Each of these tanks, 14 a year, must hold at least 125 litres of JP-5 in a drone's body, under 0.05 bar and down to −60 °C. It is bedded on a flat floor, and from the floor's middle line the room is ±430 mm at the bottom and ±365 mm at 255 mm up, where cables run; two rails run fore and aft 422 mm up, and the frames ahead and behind are 587 mm apart, with 30 mm to be kept free at each end. Bought nylon (PA6) fittings for spin welding go into both ends on the middle line, with a 50 mm spigot 80 mm up and a 20 mm one 350 mm up, and a 110 mm access ring goes into the roof.

The fittings are PA6 and are spin-welded, so the tank must be PA6 too. It also stands the fuel. A hollow box of this size at 14 a year suits rotational moulding: the mould is cheap and there is no seam to leak.

It is 500 mm long and 419 mm high, 800 mm wide at the bottom and 650 mm at the top. The sloping sides keep clear of the cables. With a 5 mm wall it holds about 0.49 × 0.715 × 0.409 m, or roughly 140 litres after the corners. The sloping sides are drawn uneven, about 4.2 mm thick at the bottom and 5.7 mm at the top; the moulder must be asked for 5 mm there too. All edges are rounded to 40 mm, because powder builds up unevenly in sharp corners and they would crack first in the cold.

The holes are drilled after moulding, 0.2 mm over each spigot. The ports lie on the middle line at both ends, so that tanks can be joined in a row, and the hand hole is in the middle of the roof.

The flat walls will bulge under pressure. How far, and how the nylon behaves at −60 °C, needs a test.

The part in OpenSCAD (millimetres):

```openscad
// Front fuel cell. x = 0 is its front end; z counts from the body's belly, so the floor's top is at 45.3 and the tank's underside at 45.45.

$fn = 96;

BOND = 0.15;  // adhesive between a skin and what it lies on
BODY_SKIN = 2;
CHANNEL = 40;
CELL = [500, 400, 325];  // length, half width below and above
CELL_TOP = 464;
CELL_WALL = 5;
CELL_ROUND = 40;
CELL_PORTS = [125, 395];
CELL_PORT = 20;
CELL_FLOOR = 3;
HAND_HOLE = 110;
UNION = 50;

LONGERON_TOP = BODY_SKIN + BOND + CHANNEL;
CELL_BOTTOM = LONGERON_TOP + CELL_FLOOR + 2 * BOND;

HOLE_DEPTH = 12;
eps = 1;  // how far a hole starts outside its seat


module cell_section(inset) {
    below = CELL[1] - inset;
    above = CELL[2] - inset;
    bottom = CELL_BOTTOM + inset;
    top = CELL_TOP - inset;
    polygon([[-below, bottom], [below, bottom], [above, top], [-above, top]]);
}

// x runs aft from 0 to minus its length.
module cell_shape(inset) {
    length = CELL[0] - 2 * inset;
    r = CELL_ROUND - inset;
    translate([-CELL[0] / 2, 0, 0])
        rotate([90, 0, 90])
            hull()
                // each layer is one step around the rounding of the ends
                for (i = [0 : $fn / 4]) {
                    a = i * 360 / $fn;
                    linear_extrude(height = length - 2 * r * (1 - cos(a)), center = true)
                        offset(r = r * sin(a))
                            offset(delta = -r)
                                cell_section(inset);
                }
}

// The ports in both ends and the hand hole in the roof.
module cell_holes() {
    port_diameters = [UNION, CELL_PORT];
    for (x = [-HOLE_DEPTH, -CELL[0] - eps], i = [0, 1])
        translate([x, 0, CELL_PORTS[i]])
            rotate([0, 90, 0])
                cylinder(h = HOLE_DEPTH + eps, d = port_diameters[i] + 0.2);
    translate([-CELL[0] / 2, 0, CELL_TOP - HOLE_DEPTH])
        cylinder(h = HOLE_DEPTH + eps, d = HAND_HOLE + 0.2);
}

module fuel_cell() {
    difference() {
        cell_shape(0);
        cell_shape(CELL_WALL);
        cell_holes();
    }
}

fuel_cell();
```
